When a vacuum pump loses power, this moving valve part must close the inlet from below so that no oil rises into the customer's line; in normal running it must open at less than 1 mbar. Measured down from the seat, whose sealing edge is 23 mm across round a 16 mm throat, the valve room is 34 mm wide and 21 mm deep, with a 2.5 mm guide pin rising 11.5 mm from its floor. A coil spring of 4.5 mm inside diameter pushes up with 0.068 N, a 1 mm rubber facing of about 1 g lies against the seat, and the part should drop 4 mm to open fully. Shut, it may carry 1.5 bar from below; it meets air, water vapour and warm oil, and 3,000 a year are required.

Weight decides the material, because the spring has only 0.068 N to lift with. In aluminium the part weighs 2.1 g, or 0.030 N with its facing. The remaining 0.038 N over the 415 mm² seat gives 0.9 mbar to open. The same shape in steel would weigh about 0.070 N with the facing, and the spring could not close it.

The plate is 26 mm across, 1.5 mm past the sealing edge all round. It leaves 377 mm² for gas beside it, against 201 mm² in the throat. At 1.2 mm thick, 1.5 bar bends it with 1.24 × 0.15 × 11.5² / 1.2² = 17 MPa, which is low for 6061-T6.

Plate and stem are 16 mm tall together, so the stem lands on the floor after 21 − 1 − 16 = 4 mm. The 4.3 mm stem centres the spring. Its 2.6 mm bore slides on the pin, and a 1.2 mm cross hole at the closed end lets trapped oil out. Plate, stem and bore are round about one axis, so it is turned from bar.

The model, in CadQuery:

```python
"""Check disc, drawn upside down: z = 0 is the plate's face that carries the rubber facing, 1 mm below the seat when shut,
and the stem, which hangs down in the pump, points to +Z."""

import cadquery as cq

DISC_D = 26
DISC_T = 1.2
STEM_D = 4.3
DISC_H = 16
GUIDE_BORE = 2.6
GUIDE_DEPTH = 12.5
GUIDE_VENT = 1.2


def turned(*outline):
    """A solid about z from its half section (r, z)."""
    return cq.Workplane("XZ").polyline(outline).close().revolve(360, (0, 0), (0, 1))


def drilled(d, depth, point=0.18):
    """A hole down from z = 0, with the drill's point."""
    return turned((0, 0), (d / 2, 0), (d / 2, -depth), (0, -depth - point * d))


vent = (
    cq.Workplane("YZ", origin=(0, 0, DISC_H - GUIDE_DEPTH + GUIDE_VENT))
    .circle(GUIDE_VENT / 2)
    .extrude(STEM_D, both=True)
)

disc = (
    cq.Workplane("XY")
    .circle(DISC_D / 2)
    .extrude(DISC_T)
    .union(cq.Workplane("XY").circle(STEM_D / 2).extrude(DISC_H))
    .cut(drilled(GUIDE_BORE, GUIDE_DEPTH).translate((0, 0, DISC_H)))
    .cut(vent)
)

result = disc
```
